- Magnetises one of eight stator poles in a stepper motor; four in series make a phase. 40,000 a year.
- Axes, mm: x from the motor's axis along the pole, y across it, z from the front of the 96 long iron.
- At least 105 ampere-turns at 4 A, with no more than 3.5 W lost when cold.
- Pole 10 wide, lined with 0.25 film at 0.05 play; its shoe ends at x = 29.7.
- Insulating saddles stand 4.2 over both ends of the iron. Between their cheeks and the rims and link board's pegs x = 30.0 to 35.9 is free, within 37.15 of the motor's axis, up to 9.5 high in front and 11.5 at the rear, where the link board lies.
- The ends go to pins at x = 28.65, y = ±8.2, z = 106.
- The next poles, 45 degrees away, carry the same coil. The slot between two poles opens to the bore by a mouth 3.2 wide, of which the film leaves 2.6.
- Case up to about 100 °C.

At 4 A, 105 ampere-turns means 27 turns or more. I take 28, which gives 112.

The wire is 0.9 mm enamelled copper, class F, laid straight on the lined pole by a needle. A coil wound beforehand would not pass the slot's narrow mouth. Five layers of six places at 0.96 mm pitch run from x = 30.0 to 35.8, the outermost wire clears the round rim by 0.1 mm, and the top layer ends 9.0 mm over the iron, under the 9.5 allowed. More than 4 mm stays free between neighbouring coils for the needle.

A mean turn is about 243 mm, so the coil has 6.8 m of wire: 0.0172 × 6.8 / 0.636 = 0.18 ohm, and 2.9 W at 4 A.

The start leaves from the bottom layer beside the cheek, and the finish passes over the finished turns, 1 mm under the link board. Each runs just past its pin, to be wrapped and soldered.

The model, in build123d:

```python
"""Coil. On the pole at +X, drawn over the enamel; z = 0 is the front of the stack."""

import math
from build123d import *

STATOR_L = 96
POLE_W = 10
SHOE_BACK = 29.7
LINER_T, LINER_PLAY = 0.25, 0.05
LINER_OUT = 2.5  # creepage for 250 V at each end
WIRE_D, ENAMEL_D, WIRE_PITCH = 0.9, 0.95, 0.96
LAYERS, COLUMNS = 5, 6
COIL_STANDOFF = LINER_PLAY + LINER_T + WIRE_PITCH / 2
COIL_R, COIL_HALF = SHOE_BACK + COIL_STANDOFF, POLE_W / 2 + COIL_STANDOFF  # the first wire: from the axis, and from the pole's middle
COIL_BEND, TAIL_BEND, TAIL_SLOPE = 1.5, 1.2, 45
WRAP_H = 10
SADDLE_H = 4.2
CHEEK_W = 19
CHEEK_FACE = SHOE_BACK + LINER_T
POST = 2.6
TERMINAL = 0.64
TERMINALS = [(CHEEK_FACE - POST / 2, side * (CHEEK_W - POST) / 2) for side in (1, -1)]  # a coil's start and finish


def slope(degrees):
    return math.tan(math.radians(degrees))


def coil_legs():
    """(x, y, layer) of each pass through the slots, in the order of winding: to the front on +y, back on -y."""
    places = [(0, 0)]
    for layer in range(LAYERS):
        places += [(column, layer) for column in range(COLUMNS)[:: -1 if layer % 2 else 1] for _ in range(2)][1:]
    return [(COIL_R + column * WIRE_PITCH, (-1) ** k * (COIL_HALF + layer * WIRE_PITCH), layer) for k, (column, layer) in enumerate(places)]


def coil_corners():
    """(point, radius) along the wire. The start leaves between cheek and post, under the later layers; the finish lies on top.

    Both ends run just past their terminals; the two wraps round each are not drawn
    """
    legs, wrap = coil_legs(), STATOR_L + WRAP_H
    jog = STATOR_L + LINER_OUT + TAIL_BEND * slope(TAIL_SLOPE / 2)
    first, last = (Vector(x + TERMINAL / 2, y + TERMINAL / 2, wrap) for x, y in TERMINALS)
    start, finish = Vector(first.X + WIRE_D / 2, COIL_HALF, wrap), Vector(*legs[-1][:2], wrap)
    corners = [(Vector(start.X, first.Y, wrap), 0), (start, TAIL_BEND),
               (Vector(start.X, COIL_HALF, jog + (COIL_R - start.X) / slope(TAIL_SLOPE)), TAIL_BEND), (Vector(COIL_R, COIL_HALF, jog), TAIL_BEND)]
    for k, arch in enumerate(zip(legs, legs[1:])):
        height = SADDLE_H + (arch[1][2] + 0.5) * WIRE_PITCH
        corners += [(Vector(x, y, STATOR_L + height if k % 2 else -height), COIL_BEND + layer * WIRE_PITCH) for x, y, layer in arch]
    reach = last - finish
    tail = (reach + reach.normalized() * TERMINAL).rotate(Axis.Z, -math.degrees(math.asin(WIRE_D / 2 / reach.length)))
    return [*corners, (finish, TAIL_BEND), (finish + tail, 0)]


points, radii = zip(*coil_corners())
with BuildPart() as coil:
    with BuildLine() as wire:
        FilletPolyline(*points, radius=list(radii[1:-1]))
    with BuildSketch(Plane(points[0], z_dir=points[1] - points[0])):
        Circle(ENAMEL_D / 2)
    sweep(path=wire.wire())

result = coil.part
```
